Nitrogen at up to 25 bar enters a laser cutting head through this block, which also passes the beam down and the nozzle's height signal out. All depths are from its top face, where a 48 mm square head body with four M3 threads at ±19.5 mm both ways sits and a window drawer's 16.5 mm seal slides in from the front: a ceramic ring with a 14 mm bore and a flange of 31.96 mm seats at 18 mm, sealed by an O-ring 16 x 1; a locking ring below 22 mm draws it up with two M3 screws at ±20.5 mm. At 7 mm depth a G1/8 hose elbow joins on the right and an M6 x 0.75 coaxial socket on the left, fed by a live 2 mm pin, 12 mm left of the axis, in a 4 mm insulating bush; a 2.5 mm pin, 12.5 mm in front, sets the ceramic's angle. The nozzle's shield cone is earthed through the locking ring's screws, this block and the socket's shell. Build rate: 300 a year.

Gas, light and signal cross in 22 mm of height, so their passages must stay apart. I mill the block from 6061 bar, port it from both sides and anodise it with the two locking-ring threads and the socket's thread masked: the oxide insulates, and the cone's earth runs through them.

Gas meets the 14 mm beam bore through a 4 mm passage from the right. The signal's bore stops 12 mm left of the axis, outside the O-ring. Above the bush the hole is 3.6 mm, so the live pin stands free.

A 32 mm seat, 4 mm deep, centres the ceramic. The O-ring's groove is 0.8 mm deep and squeezes the 1 mm cord by a fifth. Gas pushes the ceramic down with 680 N (2.5 x 272), 340 N on each locking-ring thread.

Four M3 screws hold the block against 535 N (2.5 x 214), 134 N each. Below, a round boss of 47 mm leaves their heads free. A 1 mm chamfer on the top front edge lets the drawer's seal ride up uncut.

CAD program (CadQuery, mm):

```python
"""Gas block, upright, its front toward -Y. Z counts up from the nozzle's tip: the top face lies at 108."""

import math
import cadquery as cq

PITCH = {3: 0.5}
CLEARANCE = {3: 3.4}
COUNTERBORE = {3: 6.5}
G18 = 9.73
DOWEL_PRESS = 0.02  # a pressed pin's hole is reamed this much under
HEAD_HALF = 24
RING_Z = (73, 85.5)
CERAMIC_Z = (84, 90)
CERAMIC_D = (28, 32)
GAS_BOSS_Z = 86
SEAL_GROOVE, SEAL_DEEP = (15.2, 18.6), 0.8  # O-ring 16 x 1
INDEX_PIN = (2.5, 8)
INDEX_AT = (0, -12.5, CERAMIC_Z[1] - 3)
GAS_BLOCK_Z, PORT_AT, BEAM_BORE, CONTACT_X, SMA_THREAD = (94, 108), 101, 14, -12, 6
GAS_PORT = [(G18, 9), (8.8, 11), (4, HEAD_HALF)]  # G1/8 port: thread, core and passage, each with its depth
SENSOR_PORT = [(SMA_THREAD, 6), (5.3, 7.5), (3, HEAD_HALF + CONTACT_X)]
CONTACT_BUSH = (4, 8)
CONTACT_ROOM = (3.6, PORT_AT + 3)
SEAL_LEAD_IN = 1
SCREW_D = 3
GAS_BLOCK_SCREWS_AT, GAS_BLOCK_GRIP = 19.5, 10
RING_SCREWS_AT, RING_SCREW_LENGTH, RING_GRIP = 20.5, 12, GAS_BOSS_Z - RING_Z[0] - 6


def rods(points, z, d, length):
    """A cylinder at each point (x, y), upwards from z."""
    return cq.Workplane("XY", origin=(0, 0, z)).pushPoints(points).circle(d / 2).extrude(length)


part = (
    cq.Workplane("XY", origin=(0, 0, GAS_BLOCK_Z[0]))
    .rect(2 * HEAD_HALF, 2 * HEAD_HALF)
    .extrude(GAS_BLOCK_Z[1] - GAS_BLOCK_Z[0])
    .faces(">Z")
    .edges("<Y")
    .chamfer(SEAL_LEAD_IN)  # the drawer's seal rides up here
)
part = part.union(rods([(0, 0)], GAS_BOSS_Z, 2 * HEAD_HALF - 1, GAS_BLOCK_Z[0] - GAS_BOSS_Z))
part = part.cut(rods([(0, 0)], 0, CERAMIC_D[1], CERAMIC_Z[1]))
part = part.cut(rods([(0, 0)], 0, BEAM_BORE, GAS_BLOCK_Z[1]))

seal_groove = (
    cq.Workplane("XY", origin=(0, 0, CERAMIC_Z[1]))
    .circle(SEAL_GROOVE[1] / 2)
    .circle(SEAL_GROOVE[0] / 2)
    .extrude(SEAL_DEEP)
)
part = part.cut(seal_groove)

for side, port in ((1, GAS_PORT), (-1, SENSOR_PORT)):
    for d, deep in port:
        part = part.cut(
            cq.Workplane("YZ", origin=(side * HEAD_HALF, 0, PORT_AT)).circle(d / 2).extrude(-side * deep)
        )

part = part.cut(rods([(CONTACT_X, 0)], 0, *CONTACT_ROOM))
part = part.cut(rods([(CONTACT_X, 0)], CERAMIC_Z[1], CONTACT_BUSH[0] - DOWEL_PRESS, CONTACT_BUSH[1]))
part = part.cut(rods([INDEX_AT[:2]], INDEX_AT[2], INDEX_PIN[0] - DOWEL_PRESS, INDEX_PIN[1]))

# Clearance holes, counterbored below the heads' seats
corners = [(x, y) for x in (-GAS_BLOCK_SCREWS_AT, GAS_BLOCK_SCREWS_AT) for y in (-GAS_BLOCK_SCREWS_AT, GAS_BLOCK_SCREWS_AT)]
seat = GAS_BLOCK_Z[1] - GAS_BLOCK_GRIP
part = part.cut(rods(corners, seat, CLEARANCE[SCREW_D], GAS_BLOCK_GRIP))
part = part.cut(rods(corners, seat - 4, COUNTERBORE[SCREW_D], 4))

# Blind tapped holes, with run-out and the core hole beyond
sides = [(-RING_SCREWS_AT, 0), (RING_SCREWS_AT, 0)]
pitch = PITCH[SCREW_D]
thread = math.ceil(RING_SCREW_LENGTH + 1.5 * pitch) - RING_GRIP
part = part.cut(rods(sides, GAS_BOSS_Z, SCREW_D, thread))
part = part.cut(rods(sides, GAS_BOSS_Z + thread, SCREW_D - pitch, 2 * pitch))

result = part
```
